Four of these hang a drone's camera unit, about 65 g in all, from the airframe and keep the rotors' vibration out of the picture.

- Each one joins two parallel walls with a 3.6 mm gap: the camera's plate, 1.5 mm thick, and the frame, 1.2 mm thick. Both have a 5 mm hole on the same axis; for the lying pair the frame's is a slot, open at the top. The nose cover, fitted later, closes over these slots 0.25 mm above the dampers.
- Two work upright and two lying down.
- Rotors shake at about 90 Hz in hover. The hung unit should resonate below 50 Hz.
- It must be fitted from one side without tools that could scratch, and hold without further parts.
- 0 to 40 °C, outdoors, years of light.
- 400,000 a year.

For 40 Hz, 65 g needs (2π x 40)² x 0.065 = 4,100 N/m, or about 1 N/mm from each damper. A solid rubber plug of this size would be far stiffer, so the damper is a hollow barrel, 7 mm across with a 0.9 mm wall in the 3.6 mm gap. The frequency remains to be tested.

Silicone stays soft over the temperature range and stands up to light. It is pressed in a mould that parts along the damper's axis, and the damper is then stretched off the core that forms the hollow.

At each end a 4.94 mm neck sits in the wall's hole: 1.5 mm long for the plate, 1.2 mm for the frame. Beyond it a 7 mm lip overlaps the hole's edge by 1 mm. The damper goes in from the frame's side, plate end first. The lips taper toward their ends, but only to 5.4 mm, and nobody can pull from the far side. So a blunt plastic rod, 3 mm thick, goes into the 3.5 mm bore and pushes on the plate end, where the hollow narrows to 2 mm. This stretches the damper until it slips through, and the lip springs out behind the plate. Whether that end stands the push remains to be tried.

The lips hold the damper along its axis. The lying pair could still rise out of the open slots; the nose cover, 0.25 mm above them, stops that, so no part is added.

CAD program (build123d, mm):

```python
"""Damper. From the damper plate's face: a hollow barrel with a neck and a lip at each end."""

import math
from build123d import *

FLOOR = 1.2
DAMPER_PLATE_T = 1.5
DAMPER_GAP, DAMPER_NECK, DAMPER_D, DAMPER_BORE = 3.6, 5, 7, 3.5


def outline(points, inset=0.0):
    """A closed wire through (x, y, corner radius), moved inward by inset."""
    if sum(a[0] * b[1] - b[0] * a[1] for a, b in zip(points, points[1:] + points[:1])) < 0:
        points = points[::-1]
    n, at, corners = len(points), [Vector(x, y) for x, y, _ in points], []
    for k, (_, _, r) in enumerate(points):
        a, b = (at[k] - at[k - 1]).normalized(), (at[(k + 1) % n] - at[k]).normalized()
        turn = math.atan2(a.cross(b).Z, a.dot(b))
        place = at[k] + Vector(-a.Y - b.Y, a.X + b.X) * (inset / (1 + a.dot(b)))
        radius = max(r - math.copysign(1, turn) * inset, 0.2) if r else 0
        corners.append((place, a, b, abs(turn), radius * math.tan(abs(turn) / 2)))
    share = [min(1, ((c[0] - d[0]).length - 0.03) / (c[4] + d[4] + 1e-9)) for c, d in zip(corners, corners[1:] + corners[:1])]
    edges, ends = [], []
    for k, (place, a, b, turn, reach) in enumerate(corners):
        reach *= min(share[k], share[k - 1])
        ends.append((place - a * reach, place + b * reach, reach and place + (b - a).normalized() * reach * math.tan(turn / 4)))
    for (start, end, middle), following in zip(ends, ends[1:] + ends[:1]):
        if isinstance(middle, Vector):
            edges.append(Edge.make_three_point_arc(start, middle, end))
        edges.append(Edge.make_line(end, following[0]))
    return Wire(edges)


def turned(profile, at=Plane.XY):
    """A solid of revolution from (radius, height) or (radius, height, corner radius)."""
    face = Plane.XZ * Face(outline([(*p, 0)[:3] for p in profile]))
    return at.location * Solid.revolve(face, 360, Axis.Z)


def cut(*shapes):
    add(list(shapes), mode=Mode.SUBTRACT)


DAMPER_ENDS = (-DAMPER_PLATE_T - 1.2, DAMPER_GAP + FLOOR + 1.2)


def damper_hollow():
    """Thin walls, meant to bring the camera unit to about 40 Hz, well under the rotors' 90 Hz."""
    (low, high), bore, belly, g = DAMPER_ENDS, DAMPER_BORE / 2, DAMPER_D / 2 - 0.9, DAMPER_GAP
    return turned([(0, low), (1, low), (1, low + 1), (bore, low + 1.4), (bore, 0.6), (belly, 1.2, 0.5), (belly, g - 1.2, 0.5), (bore, g - 0.6), (bore, high), (0, high)])


(low, high), neck, r, g, t = DAMPER_ENDS, DAMPER_NECK / 2 - 0.03, DAMPER_D / 2, DAMPER_GAP, DAMPER_PLATE_T
with BuildPart() as damper:
    add(turned([(0, low), (r - 0.8, low), (r, -t - 0.5), (r, -t), (neck, -t), (neck, 0), (r, 0, 0.6), (r, g, 0.6), (neck, g), (neck, g + FLOOR), (r, g + FLOOR), (r, g + FLOOR + 0.5), (r - 0.8, high), (0, high)]))
    cut(damper_hollow())

result = damper.part
```
